Carries the rear pair of ball carriages on which a patient couch's top slides. Datum: z = 0 on the steel sled plate below, x = 0 in the couch's middle, y = 0 in the part's middle.

- Sled: flat steel, with steel ribs 50 high whose inner faces are at x = ±262. Under the whole length of the part it has a window from x = −230 to 230, through which the carriages' screws are reached.
- Carriages: 44 wide, at x = ±200, their lower faces at z = 77. Each takes four M5 screws from below, 36 (along y) x 32. One rail must be located sideways; the other must float.
- Gearmotor: hangs inside, shaft up, at x = −131.5. It has a 30 mm pilot and four M5 screws on a 50.4 mm circle. Its gearbox is 58 high and its motor reaches 63 down; under the gearbox the encoder adds 16, which may dip into the sled's window.
- A gear guard needs M4 threads at x = −126, y = ±39.
- Load: 2.5 kN down with the top right back, 2 kN up with it run out, shared by both carriages.
- 30 a year.

The carriages have to stand 77 mm over the sled, with room below for the motor. A bent plate does both: a U of 12 mm S235, 524 mm wide and 108 mm long, whose legs weld to sled and ribs. Its outer bends have a radius of 32.4 mm, which leaves the top flat where the carriages sit.

Each carriage brings 1.25 kN about 56 mm from its leg, or 70 N m. At the seats 10 mm of plate remain, less two screw holes across the width, and the stress is about 43 MPa. The plate is this thick for stiffness.

Welding distorts it, so the top starts at z = 79 and two seats are milled 2 mm deep afterwards, in one set-up. They are 46.1 mm wide. The right one is shifted by 1 mm, so its inner wall locates the carriage; the left one leaves about 1 mm on both sides. The motor gets a 30.4 mm hole and four countersunk screws. Under the plate 67 mm are free, so its encoder dips 7 mm into the sled's window.

CAD program (OpenSCAD, mm):

```openscad
// Rear bridge, drawn in the couch's frame: z = 0 is the floor, and the brief's datum lies at y = -165, z = 948.

$fn = 96;
eps = 0.01;

BLOCK_SEAT = 2;
RACK = 25;
RACK_X = -162;  // beside a runner, so that no metal lies under the middle of the top
SLED_Z = 940;
SLED_T = 8;
SLED_TOP = SLED_Z + SLED_T;
BRIDGE_Y = -165;
BRIDGE_HALF = 262;
BRIDGE_W = 108;
BRIDGE_T = 12;
BRIDGE_TOP = 1027;
RUNNER_X = 200;

// rail blocks
BLOCK_W = 44;
BLOCK_ALONG = 36;
BLOCK_ACROSS = 32;

// pinion and its worm gear motor
PINION_MODULE = 2;
PINION_TEETH = 20;
PINION_R = PINION_MODULE * PINION_TEETH / 2;
WORM_BOX = 60;
WORM_PILOT = 30;

M4 = 4;
M5 = 5;
M5_CLEARANCE = 5.5;
SIDES = [1, -1];

LONG_MOTOR_X = RACK_X + RACK / 2 - PINION_MODULE + PINION_R;
PINION_GUARD = [RACK_X + 15, RACK_X + 57, 27];  // from and to across the couch, half length
BRIDGE_SEATS = [RUNNER_X + 1, -RUNNER_X];
BRIDGE_SEAT = [BLOCK_W + 2.1, BRIDGE_W + 50];

r = 2.7 * BRIDGE_T;  // outside of the bends

// An upright outline with rounded upper corners.
module arch(half, low, top, r) {
    hull() {
        for (side = SIDES)
            translate([side * (half - r), top - r]) circle(r);
        translate([-half, low]) square([2 * half, top - r - low]);
    }
}

// The section of the bent sheet.
module bent() {
    difference() {
        arch(BRIDGE_HALF, SLED_TOP, BRIDGE_TOP, r);
        arch(BRIDGE_HALF - BRIDGE_T, SLED_TOP - eps, BRIDGE_TOP - BRIDGE_T, r - BRIDGE_T);
    }
}

// A hole through the top of the bridge.
module bore(d) {
    translate([0, 0, BRIDGE_TOP - BRIDGE_T - eps])
        cylinder(d = d, h = BRIDGE_T + 2 * eps);
}

// A clearance hole with a 90 degree countersink in the upper face.
module sunk(d, clearance) {
    head = 1.12 * d;
    deep = head - clearance / 2;
    bore(clearance);
    translate([0, 0, BRIDGE_TOP - deep])
        cylinder(r1 = clearance / 2, r2 = head + eps, h = deep + eps);
}

module mill_seat() {
    translate([-BRIDGE_SEAT[0] / 2, -BRIDGE_SEAT[1] / 2, BRIDGE_TOP - BLOCK_SEAT])
        cube([BRIDGE_SEAT[0], BRIDGE_SEAT[1], BLOCK_SEAT + eps]);
}

translate([0, BRIDGE_Y, 0])
difference() {
    rotate([90, 0, 0])
        linear_extrude(height = BRIDGE_W, center = true) bent();

    // screws of the rail blocks
    for (side = SIDES, u = SIDES, v = SIDES)
        translate([side * RUNNER_X + u * BLOCK_ACROSS / 2, v * BLOCK_ALONG / 2, 0])
            bore(M5_CLEARANCE);

    // seats of the rail blocks
    for (x = BRIDGE_SEATS)
        translate([x, 0, 0]) mill_seat();

    // motor pilot and screws
    translate([LONG_MOTOR_X, 0, 0]) {
        bore(WORM_PILOT + 0.4);
        for (a = [45 : 90 : 315])
            rotate([0, 0, a]) translate([0.42 * WORM_BOX, 0, 0])
                sunk(M5, M5_CLEARANCE);
    }

    // tapped holes for the pinion guard
    for (side = SIDES)
        translate([(PINION_GUARD[0] + PINION_GUARD[1]) / 2, side * (PINION_GUARD[2] + 12), 0])
            bore(M4);
}
```
